We need the one post of a four-post gantry that also brings the cables up.

Datum: centre of the post's lower end, z up.
- Below: a flat foot plate at z 0. Above: a flat head plate at z 1,840, with a 90 mm cable opening on the axis. Both are steel and join the post all round.
- A connector box sits on a flat face at y 100. Its 60 mm cable entry is at x 0, z 877. It has holes for M5 at x ±55, z 815 and 939, and an M6 earth point at x 0, z 942.
- Eight cables and hoses, up to 10 mm thick, run up inside.

Load at the head in a crash: 21 kN down or 4 kN sideways. At 200 N sideways the head may move 0.1 mm. Stay within 250 mm square, so that the frame's screws remain reachable. Indoor, dusty. 60 a year.

The post must be stiff, hollow and flat-sided. Square tube gives all three straight from the saw: 200 × 200 × 8 mm in S235, 1,840 mm long. It welds readily to both plates and is painted with them.

Stiffness sets the size. As a free post it moves 200 N × 1,840³ / (3EI) = 0.05 mm, half of what is allowed. Strength is no concern: 4 kN × 1,840 mm gives about 20 MPa at the foot.

The inside is 184 mm wide, so the bundle has ample room to turn in from the 60 mm entry. That entry weakens only one face, at mid-height.

No one can reach a nut inside a closed post. The box therefore screws into threads tapped in the wall, whose 8 mm gives an M5 ten turns. The M6 earth thread is tapped the same way, directly in the steel. Paint in it could insulate the earth, so it is plugged while the post is painted; kept bare, it bonds box and frame.

The part in build123d (millimetres):

```python
"""Cable column."""

from collections import namedtuple
from build123d import *

PY = (0, 1, 0)
PZ = (0, 0, 1)
CLEAR = {4: 4.5, 5: 5.5, 6: 6.6, 8: 9, 10: 11, 12: 13.5, 16: 17.5, 20: 22}  # ISO 273, medium
COUNTERBORE = {5: 10, 6: 11, 8: 14, 10: 18, 12: 20}
Holes = namedtuple("Holes", "points out d depth kind blind counterbore countersink pitch", defaults=("drill", False, None, None, None))


def clear(points, out, screw, depth, sunk=0):
    return Holes(points, out, CLEAR[screw], depth, counterbore=(COUNTERBORE[screw], sunk) if sunk else None)


def tapped(points, out, screw, depth, blind=False, pitch=None):
    return Holes(points, out, screw, depth, "tap", blind, pitch=pitch)


def both(half, middle=0):
    return [middle - half, middle + half]


COLUMN, COLUMN_L, TUBE_WALL = 200, 1840, 8
PLATE_T = 20
BOX_WALL = 4
BASE_BOX_Z = 897
CABLE_WAY = 60
BASE_BOX_SCREWS = [(x, y) for x in both(55) for y in both(62)]
EARTH_HOLE = clear([(0, 65, BOX_WALL)], PZ, 6, BOX_WALL)
CABLE_COLUMN_HOLES = [Holes([(0, COLUMN / 2, BASE_BOX_Z - PLATE_T)], PY, CABLE_WAY, TUBE_WALL),
                      tapped([(x, COLUMN / 2, BASE_BOX_Z - PLATE_T + z) for x, z in BASE_BOX_SCREWS], PY, 5, TUBE_WALL),
                      tapped([(x, COLUMN / 2, BASE_BOX_Z - PLATE_T + z) for x, z, _ in EARTH_HOLE.points], PY, 6, TUBE_WALL)]
HANGING = (Align.CENTER, Align.CENTER, Align.MAX)


def facing(point, out):
    return Location(Plane(point, z_dir=out))


def drill(*sets):
    for holes in sets:
        with Locations(*[facing(point, holes.out) for point in holes.points]):
            Cylinder(holes.d / 2, holes.depth, align=HANGING, mode=Mode.SUBTRACT)
            if holes.counterbore:
                Cylinder(holes.counterbore[0] / 2, holes.counterbore[1], align=HANGING, mode=Mode.SUBTRACT)
            if holes.countersink:
                Cone(holes.d / 2, holes.countersink / 2, (holes.countersink - holes.d) / 2, align=HANGING, mode=Mode.SUBTRACT)


def tube(plane, w, h, wall):
    """A cold-formed hollow section, EN 10219."""
    with BuildSketch(plane) as section:
        RectangleRounded(w, h, 2 * wall)
        RectangleRounded(w - 2 * wall, h - 2 * wall, wall, mode=Mode.SUBTRACT)
    return section.sketch


holes = CABLE_COLUMN_HOLES

with BuildPart() as column:
    extrude(tube(Plane.XY, COLUMN, COLUMN, TUBE_WALL), COLUMN_L)
    drill(*holes)

result = column.part
```
